Beside each thumb stick of a drone controller are two keys, to be made as one piece that returns them by itself; with two pieces a set, 200,000 are needed a year. From a datum midway between the keys on the board's upper face, with x outboard, the case has openings of 6.9 x 7.7 mm at y ±5, and its face falls from 12 mm above the board at their inboard edge to 9.2 mm at the outboard edge; a switch 1.5 mm high with about 0.25 mm of travel sits under each. The 1.2 mm board has 1.6 mm holes at (-7.5, ±7) for mounting, the stick's dome sweeps out to x -10.4, and the case's inner wall leans in from x 4.9 at the board to x 4.3 at 6 mm above it.

The difficulty is spring length. Between a key and a mounting bar at x -7.5 only 2.4 mm is free. A straight ABS spring of 1.4 x 1.05 mm there would need about 3 N for a 0.45 mm stroke and see some 60 MPa, which is too much. So each spring leaves the key's outer end and loops round to the bar. That gives nearly 8 mm of free length, about 0.5 N and 10 MPa in bending.

The keys are 6.4 x 7.2 mm at the foot, at least 0.25 mm clear of the case all round, and hollow with walls of about 1.1 mm. Their tops lie 12 mm above the board, flush at the inboard edge. A 2 mm stem inside each ends 0.2 mm above its switch.

The bar stands on two shoulders, and 1.45 mm pegs pass through the board to be heat staked behind it. That needs no screws. ABS moulds and stakes well.

The model, in CadQuery:

```python
"""Side keys. The stick leaves no room for straight springs, so they loop round the keys' outer ends.

z = 0 lies 14 mm above the board's upper face; x and y are measured from midway between the keys.
"""

import math
import cadquery as cq

WALL, THIN = 1.1, 1.05
FINE = 0.6
KEY_TOP = -2
SIDE_KEYS = (-5, 5)
SIDE_KEY = (6.4, 7.2)
KEY_ARM_Z = -9.6
KEY_ARM_T = 1.1
KEY_BAR_W = 3.8
KEY_STEM = 2
KEY_SPRING = (1.4, THIN)
SIDE_BAR = 7.5
SIDE_LOOP = 5.8
KEY_SWITCH_H = 1.5
KEY_GAP = 0.2
PEG_D, PEG_HEAD, PEG_HEAD_H = 1.45, 2.8, 0.65  # heat staked under the board
PAD_BOARD_Z, PAD_BOARD_T = -14, 1.2  # its upper face


def tan(angle):
    return math.tan(math.radians(angle))


def oblong(inset):
    """A key's outline, moved in by inset."""
    w, l = SIDE_KEY
    return cq.Sketch().rect(w - 2 * inset, l - 2 * inset).vertices().fillet(max(1.4 - inset, 0.2))


def key_block(top, inset):
    """A drafted key shape from the arms' level to its top; it narrows upward."""
    high = top - KEY_ARM_Z
    upper = oblong(inset + high * tan(1.5)).moved(cq.Location((0, 0, high)))
    return cq.Workplane("XY", origin=(0, 0, KEY_ARM_Z)).placeSketch(oblong(inset), upper).loft(ruled=True)


def posts(points, d, start, high, draft=0):
    """Round posts, d across at their start; they narrow toward the end."""
    return cq.Workplane("XY", origin=(0, 0, start)).pushPoints(points).circle(d / 2).extrude(high, taper=draft)


SIDE_PEGS = [(-SIDE_BAR, 7), (-SIDE_BAR, -7)]
staked = True  # drawn as fitted, with the heads formed; for the mould, False gives the straight studs that pass the board

# springs, from each key's centre round its outer end to the bar
half = KEY_SPRING[0] / 2
loop_y = SIDE_KEYS[1] + SIDE_LOOP
springs = (
    cq.Workplane("XY", origin=(0, 0, KEY_ARM_Z))
    .polyline([
        (-half, SIDE_KEYS[1]),
        (half, SIDE_KEYS[1]),
        (half, loop_y + half),
        (-SIDE_BAR, loop_y + half),
        (-SIDE_BAR, loop_y - half),
        (-half, loop_y - half),
    ])
    .close()
    .extrude(KEY_SPRING[1])
    .mirror("XZ", union=True)
)

# the bar that stands on the board
bar = cq.Workplane("XY", origin=(-SIDE_BAR, 0, KEY_ARM_Z)).box(
    KEY_BAR_W, 2 * loop_y + 2, KEY_ARM_T, centered=(True, True, False)
)
strip = bar.union(springs)

# hollow keys
for y in SIDE_KEYS:
    strip = strip.union(key_block(KEY_TOP, 0).translate((0, y, 0)))
for y in SIDE_KEYS:
    strip = strip.cut(key_block(KEY_TOP - WALL, WALL + 0.05).translate((0, y, 0)))

# stems that press the switches
switch = PAD_BOARD_Z + KEY_SWITCH_H + KEY_GAP
strip = strip.union(posts([(0, y) for y in SIDE_KEYS], KEY_STEM, switch, KEY_TOP - WALL - switch, -FINE))

# a shoulder on the board and a stud through it, with its head or as moulded
under = PAD_BOARD_Z - PAD_BOARD_T
shoulder_h = KEY_ARM_Z - PAD_BOARD_Z
end_d, end_h = (PEG_HEAD, PEG_HEAD_H) if staked else (PEG_D, PEG_HEAD_H * (PEG_HEAD / PEG_D) ** 2)
result = (
    strip
    .union(posts(SIDE_PEGS, 3 - 2 * shoulder_h * tan(FINE), PAD_BOARD_Z, shoulder_h, -FINE))
    .union(posts(SIDE_PEGS, PEG_D, under, PAD_BOARD_T))
    .union(posts(SIDE_PEGS, end_d, under - end_h, end_h))
)
```
